This part holds both wheel drives of a 25 kg indoor robot and lets them follow the floor together. Positions: x from the robot's middle, y rearward from the wheel axis, z above the floor.

- Wheel axis at z 50. Each bearing housing (36 mm pilot, four M4 on a 48 mm circle) mounts on a face at x ±144. Motors 36 mm across, behind 42 mm bells, reach inward to x ±5. Housing and bell clamp the sheet between 60 mm flanges.
- Pivots at y -80, z 40, on M5 screws from outside.
- Coil springs, 14 mm across on 10 mm guides, press down at x ±124, y 49, on seats at z 47.
- The frame plate's underside is at z 88. Two battery hooks hang from it to z 83.8, within x ±33, at y 10 to 13.
- The wheels sink 7 mm and rise 1.4.
- Worst load: 125 N up at each tyre, 24.5 mm outside the mounting face.
- 1,000 a year.

Both drives must stay in line while they swing, so I make one channel that bridges the motors. It is laser-cut from 3 mm S235, bent and zinc-plated. Its top lies at z 86, 2 mm under the frame plate, which leaves the small rise and then acts as the stop.

Each cheek is a lever. It reaches forward to the pivot, and back to a tab that is bent inward as the spring's seat, with an 11.5 mm hole round the 10 mm guide. The pivots' holes are drilled in one jig after bending, because bending errors would otherwise put them out of line. They take M5 clinch nuts.

A slot of 84 by 12 mm in the top lets the battery's hooks dip in. The tyre's load acts 26 mm from the cheek's middle and gives 3.3 N m. Across the slot, 56 mm of sheet is left, so the stress is 3,300 / (56 × 3² / 6) = 39 MPa, far below yield.

CAD program (CadQuery, mm):

```python
"""Axle carrier. x and z are as in the brief, but y = 0 lies 58 mm ahead of the wheel axis."""

import cadquery as cq

WHEEL_Y = 58
WHEEL_D = 100
THICK = 3
CLINCH = {3: (4.2, 6.3, 1.5), 4: (5.4, 7.9, 2), 5: (6.4, 8.7, 2)}  # self-clinching nuts by thread: hole, body, height
NUT_HOLE = {d: hole for d, (hole, _, _) in CLINCH.items()}
CLEAR = {3: 3.4, 4: 4.5, 5: 5.5, 10: 10.5}  # clearance holes by thread
CHASSIS_Z = 88
WHEEL_FACE_X = 144
PIVOT_Y, PIVOT_Z, PIVOT_EYE = WHEEL_Y - 80, 40, 12
CARRIER_W, CARRIER_TOP, CARRIER_LOW, CARRIER_SLOT = 68, CHASSIS_Z - 2, 26, (84, 12)  # the battery gate's hooks reach into the slot
SPRING_AT, SPRING_TAB, SPRING_TAB_Z = (124, WHEEL_Y + 49), (24, 32), 44  # tab: width, length
SPRING_GUIDE = (10, 56, 18, 3)
SPRING_SEAT, SPRING_HOLE = SPRING_TAB_Z + THICK, SPRING_GUIDE[0] + 1.5
BATTERY, BATTERY_Y = (181, 167, 77), -16
STRAP_HALF = BATTERY[1] / 2 + 1
GATE_Y = BATTERY_Y + STRAP_HALF
HOUSING_D = 36
FLANGE_D = 60
FLANGE_PCD = 48

(tab_w, tab_l), spring_y, bend = SPRING_TAB, SPRING_AT[1], 2 * THICK
front, rear, top, root = WHEEL_Y - CARRIER_W / 2, WHEEL_Y + CARRIER_W / 2, CARRIER_TOP - bend, SPRING_TAB_Z + bend
nose, heel, tab = PIVOT_Y - PIVOT_EYE, WHEEL_Y + FLANGE_D / 2, (spring_y - tab_w / 2, spring_y + tab_w / 2)

# cheek, with the pivot's nut hole and the pilot and screw holes of the bearing unit
cheek = (
    cq.Workplane("YZ", origin=(WHEEL_FACE_X, 0, 0))
    .polyline([
        (rear, top), (front, top), (nose, PIVOT_Z + PIVOT_EYE), (nose, PIVOT_Z - PIVOT_EYE), (heel, CARRIER_LOW), (heel, root + THICK),
        (tab[0], root + THICK), (tab[0], root), (tab[1], root), (tab[1], root + 16),
    ])
    .close()
    .extrude(-THICK)
    .edges("|X")
    .filter(lambda e: e.Center().y < front - 1 or e.Center().z < root - 1)
    .fillet(PIVOT_EYE - 2)
    .pushPoints([(PIVOT_Y, PIVOT_Z)])
    .hole(NUT_HOLE[5])
    .center(WHEEL_Y, WHEEL_D / 2)
    .hole(HOUSING_D + 0.2)
    .polarArray(FLANGE_PCD / 2, 45, 360, 4)
    .hole(CLEAR[4])
)

# top sheet and its bend into the cheek
top_sheet = (
    cq.Workplane("XZ", origin=(0, WHEEL_Y, 0))
    .moveTo(0, CARRIER_TOP)
    .lineTo(WHEEL_FACE_X - bend, CARRIER_TOP)
    .radiusArc((WHEEL_FACE_X, top), bend)
    .lineTo(WHEEL_FACE_X - THICK, top)
    .radiusArc((WHEEL_FACE_X - bend, CARRIER_TOP - THICK), -THICK)
    .lineTo(0, CARRIER_TOP - THICK)
    .close()
    .extrude(CARRIER_W / 2, both=True)
)

# spring tab and its bend
spring_tab = (
    cq.Workplane("XZ", origin=(0, spring_y, 0))
    .moveTo(WHEEL_FACE_X, root)
    .radiusArc((WHEEL_FACE_X - bend, SPRING_TAB_Z), bend)
    .lineTo(WHEEL_FACE_X - tab_l, SPRING_TAB_Z)
    .lineTo(WHEEL_FACE_X - tab_l, SPRING_SEAT)
    .lineTo(WHEEL_FACE_X - bend, SPRING_SEAT)
    .radiusArc((WHEEL_FACE_X - THICK, root), -THICK)
    .close()
    .extrude(tab_w / 2, both=True)
    .edges("|Z and <X")
    .fillet(tab_w / 2 - 1)
    .copyWorkplane(cq.Workplane("XY", origin=(*SPRING_AT, SPRING_SEAT)))
    .hole(SPRING_HOLE)
)

result = (
    cheek.union(top_sheet)
    .union(spring_tab)
    .mirror("YZ", union=True)
    .copyWorkplane(cq.Workplane("XY", origin=(0, GATE_Y, CARRIER_TOP)))
    .slot2D(*CARRIER_SLOT)
    .cutBlind(-THICK)
)
```
